A machine's base has two rings of 100 x 100 mm mild steel tube, one above the other. We need the upright that props the upper ring halfway along each long side, between the corner legs.

- The gap between the rings is 395 mm. The tubes' corners are rounded to 12 mm, so each offers a flat 76 mm wide.
- Load: take half the 1,300 kg machine on one upright, 6.4 kN straight down.
- The edges of the cover panels fold in behind the tubes' outer face, 13.5 mm deep. On the rear side two of these folds lie right at the upright's centre line.
- The finished base goes through a stress-relief furnace and is then painted.
- 600 a year.

The load is small, so the neighbours set the size. I use S235 box tube, 60 x 60 x 5, sawn square to 395 mm and welded to both rings, since they are the same steel.

A 60 mm tube sits on the 76 mm flat with 8 mm each side for a fillet weld. Centred on the rings, it also stands 20 mm behind their outer face, which clears the 13.5 mm folds. A 100 mm tube to match the rings would run into them.

About 1,020 mm² of steel is left at the weakest section, so 6.4 kN gives 6 MPa.

Welded at both ends, the tube would be a sealed box in the furnace. A 7 mm hole through one wall at mid-height lets the air out. There is nothing else to machine: one saw cut at each end and one drilled hole.

The model, in CadQuery:

```python
"""Middle leg."""

import cadquery as cq

SKIRT = 135
DECK = 750
TUBE = 100
DECK_T = 20
UPPER_RING, LOWER_RING = DECK - DECK_T - TUBE / 2, SKIRT + TUBE / 2
LEG_H = UPPER_RING - LOWER_RING - TUBE
MIDDLE_LEG = (60, 5, 8)


def box_tube(side, wall, radius, length):
    inner = side - 2 * wall
    outside = cq.Workplane("XY").rect(side, side).extrude(length).edges("|Z").fillet(radius)
    inside = cq.Workplane("XY").rect(inner, inner).extrude(length).edges("|Z").fillet(radius - wall)
    return outside.cut(inside)


bore = cq.Workplane("YZ", origin=(MIDDLE_LEG[0] / 2, 0, LEG_H / 2)).circle(7 / 2).extrude(-6)

result = box_tube(*MIDDLE_LEG, LEG_H).cut(bore)
```
